- Fixed axle of a driven wheel on an indoor delivery robot. It holds the motor inside and the wheel's bearings outside.
- All distances run outward from the bottom of the wheel bracket's recess (80 mm bore, 5 mm deep, four M5 screws on 68 mm).
- Wheel bearings 75 × 95 × 10: at 24.5 to 34.5 and 54.8 to 64.8. Their outer rings turn.
- Stator: 60 mm diameter, at 30 to 56. Its windings reach 5 mm further at each end, within 56 mm diameter.
- Rotor bearing 22 × 7: at 4 to 11. The shaft passes on through the bracket.
- End shield with a 60 mm spigot: seats at 65, held by four M4 screws on 67.5 mm.
- Brake: on the inner end face, three M3 screws on 38 mm.
- The motor's lead leaves sideways at 16.
- Load: 160 N on the tyre, 50 mm out; 24 N m peak torque.
- 600 a year.

Everything here is round and must share one axis, so I turn it from 6061-T6 bar, 65 mm long. The outside has two diameters. The 79.96 mm end enters the bracket, and its shoulder stops the inner wheel bearing. The 74.96 mm journal is a sliding fit, which suits inner rings that stand still. It ends 0.2 mm beyond the outer bearing, so the end shield cannot squeeze it.

Inside, a 60 mm bore takes stator and spigot. It narrows to 57 mm to stop the stator and clear the windings, then to a tight 22 mm bearing seat and an 18 mm hole for the shaft. The wall under the journal is 7.5 mm, so the M4 threads sit in its middle with 1.7 mm on each side. The end wall is 11 mm thick, enough for blind M3 threads. At 24 N m the four M5 screws share 24/0.034 = 706 N, about 180 N each. A 7 mm cross hole lets the lead out.

The part in CadQuery (millimetres):

```python
"""Motor housing. z runs outward from the middle of the tyre; the bottom of the bracket's recess is at z = -50."""

import math
import cadquery as cq

LEAD_IN = 0.5


def circle(d, count, start=0):
    """Places on a pitch circle."""
    return [(d / 2 * math.cos(a), d / 2 * math.sin(a)) for a in (math.radians(start + 360 * k / count) for k in range(count))]


END_PLAY = 0.2  # beside each outboard inner ring, so that the end shield cannot preload the bearings
WHEEL_BEARING, WHEEL_BEARING_Z = (75, 95, 10), (-25.5, 5 - END_PLAY)  # 6815
ROTOR_BEARING, ROTOR_BEARING_Z = (8, 22, 7), (-46, 12)  # 608
HOUSING_D = 80
HOUSING_Z = (-50, 15)
STATOR_D = 60
STATOR_Z = (-20, 6)
WINDING_D = 57
WIRE_Z = -34
GEAR_PCD = 67.5
MOUNT_PCD = 68
BRAKE_PCD = 38
PLAY = 0.04
PITCH = {2: 0.4, 2.5: 0.45, 3: 0.5, 4: 0.7, 5: 0.8, 6: 1, 8: 1.25}
CORE = {3: 2.5, 4: 3.3, 5: 4.2, 6: 5, 8: 6.8}  # tap drills
UP = 1
DOWN = -1


def tap(body, places, z, way, d, depth):
    """Blind tapped holes, drilled three pitches deeper. Their mouths face that way."""
    deep, r = depth + 3 * PITCH[d], CORE[d] / 2
    profile = [(0, 0), (d / 2, 0), (d / 2, -depth), (r, -depth), (r, -deep), (0, -deep - 0.6 * r)]
    hole = turned([(x, way * h) for x, h in profile])
    for x, y in places:
        body = body.cut(hole.translate((x, y, z)))
    return body


def turned(profile):
    """The solid of a profile of (radius, z)."""
    return cq.Workplane("XZ").polyline(profile).close().revolve(360, (0, 0, 0), (0, 1, 0))


TIGHT_SMALL = 0.006
JOURNAL = (WHEEL_BEARING[0] - PLAY) / 2
ROTOR_SEAT = (ROTOR_BEARING[1] - TIGHT_SMALL) / 2
SHAFT_WAY = 9  # radius of the holes that the shaft passes


def chamfered(r, z, dr, dz, size=LEAD_IN):
    """A corner of a profile, broken: first along the face, then along the round."""
    return [(r + dr * size, z), (r, z + dz * size)]


HOUSING_R = (HOUSING_D - PLAY) / 2
HOUSING_OUTSIDE = [*chamfered(JOURNAL, HOUSING_Z[1], -1, -1), (JOURNAL, WHEEL_BEARING_Z[0]), (HOUSING_R, WHEEL_BEARING_Z[0]),
                   *chamfered(HOUSING_R, HOUSING_Z[0], -1, 1)[::-1]]
HOUSING_INSIDE = [*chamfered(STATOR_D / 2, HOUSING_Z[1], 1, -1), (STATOR_D / 2, STATOR_Z[0]), (WINDING_D / 2, STATOR_Z[0]),
                  (WINDING_D / 2, ROTOR_BEARING_Z[0] + ROTOR_BEARING[2]), *chamfered(ROTOR_SEAT, ROTOR_BEARING_Z[0] + ROTOR_BEARING[2], 1, -1),
                  (ROTOR_SEAT, ROTOR_BEARING_Z[0]), (SHAFT_WAY, ROTOR_BEARING_Z[0]), (SHAFT_WAY, HOUSING_Z[0])]
GEAR_SCREWS, MOUNT_SCREWS, BRAKE_SCREWS = circle(GEAR_PCD, 4), circle(MOUNT_PCD, 4, 45), circle(BRAKE_PCD, 3, 30)
HOUSING_TAPS = [(GEAR_SCREWS, HOUSING_Z[1], UP, 4, 10), (MOUNT_SCREWS, HOUSING_Z[0], DOWN, 5, 12), (BRAKE_SCREWS, HOUSING_Z[0], DOWN, 3, 6.5)]
WIRE_HOLE, WIRE_D, WIRE_DEPTH = (0, HOUSING_R, WIRE_Z), 7, 14

# The fixed axle of the wheel: the motor sits in it, and both wheel bearings on it
part = turned(HOUSING_OUTSIDE + HOUSING_INSIDE[::-1])
for holes in HOUSING_TAPS:
    part = tap(part, *holes)
part = part.cut(cq.Workplane("XZ", origin=WIRE_HOLE).circle(WIRE_D / 2).extrude(WIRE_DEPTH))

result = part
```
